- Purpose: holds the nose of a cargo drone's pod in shape and keeps its two long side walls apart, just behind the front wing's rear tube.
- Position: front face 350 mm aft of the aircraft's zero. Heights below are from the ground.
- Side walls: inner faces 126.6 mm each side of the centre, sheet 1.21 mm thick, each with slots 16.2 mm high and 4.2 mm wide centred at heights 450 and 640.
- Above and below: the thin formed skin, supplied as a curve, about 353 mm high inside. A strap 30 mm wide and 1 mm thick runs under the skin along the crown.
- Load: air pressure on the skin and handling; no wing or landing load enters here.
- Low weight matters. Five a year.

With no concentrated load, this frame only has to be stiff in its own plane and give the skin an edge to bond to. A 4 mm phenolic laminate plate, cut by laser, does that without tooling.

The outline follows the inside of the skin, less a glue line, and stops 0.16 mm short of each side wall. Two tabs a side, 16 mm high, enter the walls' slots and reach their outer faces, so the frame finds its own height and squareness while the glue sets.

The middle is open, 208 mm wide and 285 mm high, with corner radii of 40 mm below and 50 mm above. That leaves uprights 22 mm wide beside the walls, which stiffen them in turn. A shallow notch 32 mm wide at the crown lets the strap pass under the skin.

CAD program (build123d, mm):

```python
"""Nose frame, drawn flat: x to the aircraft's left, y up from the ground, z forward from the frame's rear face.

The skin's lines are worked out in the aircraft's own axes: y aft from its zero, z up from the ground.
"""

import math
from bisect import bisect
from collections import namedtuple
from functools import cache
from itertools import accumulate
from build123d import *

BOND, FILM = 0.16, 0.1  # glue lines: at butt seams, and under the skins
SKIN, HULL_WALL = 1, 1.2
FRAME = 4
Foil = namedtuple("Foil", "x lead chord up down")
Wing = namedtuple("Wing", "y z incidence root tip spar drag_spar plug")  # the last three are places (y, z)
FRONT = Wing(5, 452, 7, Foil(313, 0, 392, 50, 24), Foil(1080, 147, 290, 33, 18), (190, 9), (305, 6), (254, 9))
REAR = Wing(1671, 458, 3, Foil(396, 0, 470, 50, 44), Foil(1456, 411, 402, 23, 22), (222, 0), (345, 0), (282, 0))
EDGE_R = 2.5  # trailing edges
POD = [(-24, 1, 451, 459, 2), (-12, 66, 446, 560, 2.1), (40, 122, 435, 628, 2.3), (140, 178, 412, 687, 2.7),
       (300, 228, 380, 724, 3.1), (530, 262, 345, 741, 3.3), (850, 282, 322, 737, 3.4), (1150, 289, 316, 713, 3.4),
       (1450, 287, 326, 673, 3.4), (1740, 284, 360, 598, 3.2), (1980, 280, 398, 508, 2.8), (2156, 270, 427, 438, 2.2)]
BILGE = 2.4  # fullness below the widest line
RIDGE, RIDGE_WIDTH = 0.04, 0.16  # draft at crown and keel, which fades over this share of the width
HULL_STATIONS = [-23.6, -21, -15, -7, 2, 12, 26, 46, 76, 115, 165, 225, 285, 335, 364, 383, 396, 406, 417, 432, 452, 490, 570, 700, 870, 1050,
                 1230, 1380, 1480, 1545, 1592, 1628, 1654, 1674, 1693, 1717, 1752, 1805, 1875, 1950, 2020, 2075, 2105, 2126]
TAIL_ROUND = [(0.85, 1), (0.42, 0.88), (0.08, 0.52), (0, 0.18)]  # from the tail: distance and thickness, as shares of its half thickness
STUB_OVER = 40  # the wing stubs are lofted this far past the seams, and trimmed
STUB_EDGE = 7  # half thickness of the stubs' trailing edges
STUB_DRAFT, KEEL_FLARE, TAIL_RAKE = 0.05, 0.1, 0.038
ROOT_FILLET = 80
ROOT_FLARE = 100  # the rear wing's leading edge runs this far forward along the pod
STRAP = 30
NOSE_Y, GEAR_Y, ARCH_Y, BAY_Y, TAIL_Y = 350, 846, 1236, 1540, 1844
WEB = 1.21
WEB_X = 126.6
TAB, FRAME_TABS = 16, {NOSE_Y: (450, 640), GEAR_Y: (380, 650), ARCH_Y: (658,), BAY_Y: (396,), TAIL_Y: (440, 490)}
CHEEK_TABS = {GEAR_Y: (450, 600), ARCH_Y: (403, 626), BAY_Y: (500, 590)}
X = Vector(1, 0, 0)
Y = Vector(0, 1, 0)


def across(v):
    return Vector(-v.X, v.Y, v.Z)


def bend_at(before, corner, after, radius):
    """Start, middle and end of the arc that rounds a corner."""
    u, v = (before - corner).normalized(), (after - corner).normalized()
    half = math.acos(max(u.dot(v), -1)) / 2
    reach = radius / math.tan(half)
    return corner + u * reach, corner + (u + v).normalized() * (radius / math.sin(half) - radius), corner + v * reach


def rounded(corners, close=True):
    """A wire through the corners (x, y) or (x, y, radius)."""
    points = [Vector(*c[:2]) for c in corners]
    runs = [bend_at(points[k - 1], p, points[(k + 1) % len(points)], c[2]) if len(c) > 2 else (p,) for k, (p, c) in enumerate(zip(points, corners))]
    edges = []
    for run, following in zip(runs, runs[1:] + runs[:close]):
        edges += [Edge.make_three_point_arc(*run)] if len(run) > 1 else []
        edges += [Edge.make_line(run[-1], following[0])] if (run[-1] - following[0]).length > 1e-6 else []
    return Wire(edges)


def outline(corners):
    face = Face(rounded(corners))
    return face if face.normal_at().Z > 0 else -face


def symmetric(corners):
    return [*corners, *((-c[0], *c[1:]) for c in corners[::-1])]


def foil_at(wing, x):
    share = (x - wing.root.x) / (wing.tip.x - wing.root.x)
    return Foil(*(a + (b - a) * share for a, b in zip(wing.root, wing.tip)))


def naca(s):
    """Half thickness of a NACA four-digit section at the share s of its chord; 1 at the thickest."""
    return 10 * (0.2969 * math.sqrt(s) - 0.126 * s - 0.3516 * s ** 2 + 0.2843 * s ** 3 - 0.1036 * s ** 4)


def depth(foil, y, side):
    """From the chord to the upper (1) or lower (-1) surface."""
    s = min(max((y - foil.lead) / (foil.chord - EDGE_R), 0), 1)
    return (foil.up if side > 0 else foil.down) * naca(s) + EDGE_R * s


def fair(rows, where):
    """A row between the rows, on curves that never overshoot them."""
    k = min(max(bisect([r[0] for r in rows], where) - 1, 0), len(rows) - 2)
    rate = lambda i, c: (rows[i + 1][c] - rows[i][c]) / (rows[i + 1][0] - rows[i][0])

    def slope(i, c):
        p, q = rate(max(i - 1, 0), c), rate(min(i, len(rows) - 2), c)
        return 2 * p * q / (p + q) if p * q > 0 else 0
    h = rows[k + 1][0] - rows[k][0]
    t = (where - rows[k][0]) / h
    return [(1 + 2 * t) * (1 - t) ** 2 * rows[k][c] + t * (1 - t) ** 2 * h * slope(k, c)
            + t * t * (3 - 2 * t) * rows[k + 1][c] + t * t * (t - 1) * h * slope(k + 1, c) for c in range(1, len(rows[0]))]


def stub_depth(wing, x, y, side):
    """The wing where it grows out of the pod: flared at the root, and drafted toward the seam."""
    root = wing.root
    inboard = root.x - x
    if wing is FRONT:
        lead = (POD[0][0] - wing.y - 1) * (1 - (x / root.x) ** 2)
        trail = root.chord + 0.1 * inboard + 0.008 * max(inboard, 0) ** 2
    else:
        lead, trail = foil_at(wing, x).lead - ROOT_FLARE * (max(inboard, 0) / 110) ** 3, math.inf
    if not lead < y < trail or inboard < -STUB_OVER:
        return 0
    crest = 0.3 * root.chord
    if y < crest:
        high = depth(root, crest * (y - lead) / (crest - lead), side)
    else:
        high = max(depth(root, y, side), STUB_EDGE) * math.sqrt(1 - max(1 - (trail - y) / (2 * STUB_EDGE), 0) ** 2)
    flare = KEEL_FLARE if wing is REAR and side < 0 else STUB_DRAFT
    high += flare * min(inboard, 70 + 0.6 * inboard) * min(high / 10, 0.4 + high / 50, 1)
    return high * math.sqrt(1 - (min(inboard + 10, 0) / (STUB_OVER - 10)) ** 2)


def lengths(line):
    return [0, *accumulate(math.dist(p, q) for p, q in zip(line, line[1:]))]


def point_at(line, run, s):
    i = min(bisect(run, s), len(line) - 1)
    t = (s - run[i - 1]) / (run[i] - run[i - 1])
    return tuple(a + t * (b - a) for a, b in zip(line[i - 1], line[i]))


def hull_rib(y):
    """The left half of the hull's section at y, from the crown down to the keel: pod and stub, with a fillet between them."""
    chord_z = lambda wing, v: wing.z - (v - wing.y) * math.tan(math.radians(wing.incidence))
    a, b = FRONT.y + FRONT.root.chord, REAR.y - ROOT_FLARE
    share = min(max((y - a) / (b - a), 0), 1)
    share = share * share * (3 - 2 * share)
    mid = (1 - share) * chord_z(FRONT, min(y, a + 100)) + share * chord_z(REAR, y)
    lean = math.radians(FRONT.incidence + (REAR.incidence - FRONT.incidence) * share)
    wing = FRONT if share < 0.5 else REAR
    along = (y - wing.y) / math.cos(math.radians(wing.incidence))
    width, belly, crown, full = fair([(math.sqrt(r[0] - POD[0][0]), *r[1:]) for r in POD], math.sqrt(y - POD[0][0]))
    quarters = []
    for side, high, n in ((1, crown - mid, full), (-1, mid - belly, BILGE)):
        pod = lambda x: (high + RIDGE * width * math.exp(-x / RIDGE_WIDTH / width) * RIDGE_WIDTH) * max(1 - (x / width) ** n, 0) ** (1 / n)
        stub = lambda x: stub_depth(wing, x, along, side)
        reach = max([width] + [x / 2 for x in range(2 * (wing.root.x + STUB_OVER)) if stub(x / 2) > 0])
        line = [(x, max(pod(x), stub(x))) for x in sorted({w * math.sin(k * math.pi / 600) for k in range(300) for w in (width, reach)})] + [(reach, 0)]
        run = lengths(line)
        corner = max([s for s, (x, _) in zip(run, line) if pod(x) > stub(x)], default=0)
        c = point_at(line, run, corner)
        flank = min(ROOT_FILLET, 2.2 * c[1], 0.8 * (run[-1] - corner), 0.9 * (wing.root.x - c[0]))
        wall = min(1.4 * flank, 0.8 * corner)
        if wall > 2:
            ends = [(point_at(line, run, corner - wall * (1 - t) ** 2), point_at(line, run, corner + flank * t * t)) for t in (k / 20 for k in range(21))]
            blend = [(u[0] + w[0] - c[0], u[1] + w[1] - c[1]) for u, w in ends]
            line = [r for s, r in zip(run, line) if s < corner - wall - 0.1] + blend + [r for s, r in zip(run, line) if s > corner + flank + 0.1]
            run = lengths(line)
        top = 0.6 * lengths([(width * math.sin(k * math.pi / 40), pod(width * math.sin(k * math.pi / 40))) for k in range(21)])[-1]
        top = max(top, 0.3 * run[-1])
        spots = [top * k / 9 for k in range(9)] + [run[-1] - (run[-1] - top) * (k / 15) ** 1.5 for k in range(15, 0, -1)]
        quarters.append([(x, side * h) for x, h in (point_at(line, run, s) for s in spots)])
    return [(x, y + h * math.sin(lean), mid + h * math.cos(lean)) for x, h in (*quarters[0], (reach, 0), *quarters[1][::-1])]


def eased(points):
    """A control polygon with its corners cut once more: the same cubic spline, on twice the points."""
    out = [points[0]]
    for a, b, c in zip(points, points[1:], points[2:]):
        out += [(a + b) / 2, (a + b * 6 + c) / 8]
    return out + [(points[-2] + points[-1]) / 2, points[-1]]


@cache
def hull_lines():
    """The faired sections, each point with its inward normal. Nose and tail end in narrow flats."""
    ribs = [hull_rib(y) for y in HULL_STATIONS]
    nose = ribs[0][len(ribs[0]) // 2][2]
    ribs.insert(0, [(0.15 * x, POD[0][0], nose + 0.15 * (z - nose)) for x, _, z in ribs[0]])
    stern = hull_rib(POD[-1][0])
    tail = stern[len(stern) // 2][2]
    ribs += [[(x, POD[-1][0] - ahead * (abs(z - tail) + STUB_EDGE / 2), tail + share * (z - tail)) for x, _, z in stern] for ahead, share in TAIL_ROUND]
    rake = lambda x, y: TAIL_RAKE * x * max(y - REAR.y - 0.5 * REAR.root.chord, 0) / (POD[-1][0] - REAR.y - 0.5 * REAR.root.chord)
    ribs = [eased([Vector(x, y - rake(x, y), z) for x, y, z in rib]) for rib in ribs]
    columns = [eased(eased(column)) for column in zip(*ribs)]
    last, keel, lines = len(columns[0]) - 1, len(columns) - 1, []
    for i in range(last + 1):
        line = []
        for j in range(keel + 1):
            step = min(2, j, keel - j)
            around = columns[j + step][i] - columns[j - step][i] if step else Vector(-1 if j else 1, 0, 0)
            along = columns[j][min(i + 1, last)] - columns[j][max(i - 1, 0)]
            line.append((columns[j][i], Y if i == 0 else -Y if i == last else along.cross(around).normalized()))
        lines.append(line)
    return lines


WEB_OUT = WEB_X + WEB + BOND
STRAP_UNDER = HULL_WALL + FILM + SKIN


def hull_inside(axis, face, thick, under=HULL_WALL):
    """Where a plate square to X or Y meets the inside of the hull, less the glue line: the crossings of each of the hull's lines."""
    grid = [[p + n * (under + FILM + abs(n.dot(axis)) * thick / 2) for p, n in line] for line in hull_lines()]
    gap = lambda p: p.dot(axis) - face - thick / 2
    lines = grid if axis is X else zip(*grid)
    return [[a + (b - a) * (gap(a) / (gap(a) - gap(b))) for a, b in zip(line, line[1:]) if gap(a) * gap(b) < 0] for line in lines]


def frame_edge(y, under=HULL_WALL):
    """The hull's inside (x, z) at a frame."""
    half = [Vector(p.X, p.Z) for (p,) in hull_inside(Y, y, FRAME, under)]
    return Face(Wire([Edge.make_spline(half), Edge.make_spline([across(p) for p in half])]))


def rectangle(x0, x1, z0, z1, r=None):
    return [(x, z, r) if r else (x, z) for x, z in ((x0, z0), (x1, z0), (x1, z1), (x0, z1))]


def centred(*corners):
    """The left half of an opening that lies across the middle."""
    return [(0, 0), *corners]


y = NOSE_Y
openings = [centred((104, 405, 40), (104, 690, 50))]
holes = ()
cheek = False

sides, far = (1,) if cheek else (1, -1), 1000
with BuildSketch() as for_strap:
    add(outline(rectangle(-STRAP / 2 - 1, STRAP / 2 + 1, FRONT.z, far)))
    add(frame_edge(y, STRAP_UNDER + 0.5), mode=Mode.SUBTRACT)
with BuildPart() as plate:
    with BuildSketch():
        add(frame_edge(y))
        add(for_strap.sketch, mode=Mode.SUBTRACT)
        add(outline(rectangle(*((WEB_OUT, far) if cheek else (BOND - WEB_X, WEB_X - BOND)), 0, far)), mode=Mode.INTERSECT)
        for corners in openings:
            add([outline(symmetric(corners[1:]))] if corners[0] == (0, 0) else [outline([(side * c[0], *c[1:]) for c in corners]) for side in sides], mode=Mode.SUBTRACT)
        with Locations(*((side * (WEB_X + WEB / 2 + (BOND if cheek else -BOND)), z) for side in sides for z in (CHEEK_TABS if cheek else FRAME_TABS)[y])):
            Rectangle(WEB + 2 * BOND, TAB)
        for x, z, d in holes:
            with Locations(*{(side * x, z) for side in sides}):
                Circle(d / 2, mode=Mode.SUBTRACT)
    extrude(amount=FRAME)

result = plate.part
```
